Each arm of a ceiling-mounted robot has openings in its underside for a hand and a screwdriver, and this cover closes them. It lies in a recess 110 x 96 mm with 6 mm corner radii, 3.5 mm deep. Four M3 threads go through the remaining 4.5 mm of floor, at 49 mm lengthwise and 42 mm crosswise from the recess's centre. Neither it nor its screws may stand below the arm, because the lower arm passes close under the upper one, and no screw may reach the cables behind the floor. The cover carries no load and is taken off for service. The plant is dry and clean. With two in each robot, 800 are needed a year.

With no load to carry, a flat blank is enough: 5052 sheet, laser-cut and powder coated.

Thickness is settled by the screws. At 1.5 mm, an M3 x 6 button screw has 4.5 mm left for the thread, so it uses the whole floor and ends flush with its inner face. Below the plate 2 mm of recess remain, and the 1.65 mm head stays inside.

The outline is 0.3 mm smaller than the recess all round, which leaves room for the coating and lets the plate drop out by hand. The centres of the 3.4 mm holes stand 5.7 mm from the edges.

The model, in CadQuery:

```python
"""Access plate. The origin is on the axis that the arm turns about; the recess's centre is at x = 8. z = 0 is the outer face."""

import cadquery as cq

CLEAR = {3: 3.4}


def both_sides(xs, y):
    return [(x, side * y) for x in xs for side in (1, -1)]


HATCH = dict(x=8, l=110, w=96, r=6, t=1.5, play=0.3, screws=both_sides((-41, 57), 42))

plate = (
    cq.Workplane("XY")
    .box(
        HATCH["l"] - 2 * HATCH["play"],
        HATCH["w"] - 2 * HATCH["play"],
        HATCH["t"],
        centered=(True, True, False),
    )
    .translate((HATCH["x"], 0, 0))
    .edges("|Z")
    .fillet(HATCH["r"] - HATCH["play"])
    .faces(">Z")
    .workplane(origin=(0, 0, 0))
    .pushPoints(HATCH["screws"])
    .hole(CLEAR[3])
)

result = plate
```
